- One common plain bearing for seven places in a robot vacuum: four on the wheel axles, two on the side brushes, one on the roller's drive.
- Datum: the shaft's axis and the inner end of each seat.
- Journals of at most 5.92 mm, in zinc-plated steel or acetal.
- Held in ABS bosses that may measure at most 12.5 mm outside and need at least 1.5 mm of wall; at most 5 mm of length. The seats will be sized to suit the bush.
- Heaviest place: about 20 N at 85 rpm. Fastest place: 6 N at 1,250 rpm.
- Dust about, no servicing for life.
- 700,000 a year.

No one will ever oil these, so the bearing has to bring its own oil: porous bronze, pressed, sintered and soaked. Pressing gives the finished shape at once, which suits 700,000 a year. The seats grip the bush with stretched ABS, which some oils crack, esters above all, so it is ordered soaked in a polyalphaolefin oil with no ester blended in.

A 6 mm bore leaves at least 0.08 mm on the journals. With 9 mm outside, bosses of 12.5 mm keep their 1.5 mm of plastic even where the seats open to 9.5 mm, and the bush has a sound 1.5 mm wall of its own. The length is 4.5 mm.

Between its chamfers the bore bears over 4 mm. The fast place sets the heat: 6 / (6 x 4) = 0.25 MPa at 0.39 m/s, or 0.10 MPa m/s. The slow one sees 20 / 24 = 0.83 MPa. Oil-filled bronze bears many times either.

Both ends are alike, so it goes in either way round. Chamfers start it in its seat and lead the shaft into its bore. Each ends in a 0.15 mm flat, so the press punch has no feather edge. Outside, that flat leaves a square edge at the full 9 mm, which would shave the plastic, so the seats' designers are asked for a cone at each mouth that opens to 9.5 mm.

CAD program (CadQuery, mm):

```python
"""Bush of sintered bronze, soaked in a polyalphaolefin oil without ester, since esters crack its ABS seats."""

import cadquery as cq

BUSH_ID = 6
BUSH_OD = 9
BUSH_L = 4.5
bore = BUSH_ID
across = BUSH_OD
length = BUSH_L

inside, outside = bore / 2, across / 2
end = [(inside, 0.25), (inside + 0.15, 0.25), (inside + 0.4, 0), (outside - 0.4, 0), (outside - 0.15, 0.25), (outside, 0.25)]
bush = (
    cq.Workplane("XZ")
    .polyline(end + [(r, length - z) for r, z in end[::-1]])
    .close()
    .revolve(360, (0, 0), (0, 1))
)

result = bush
```
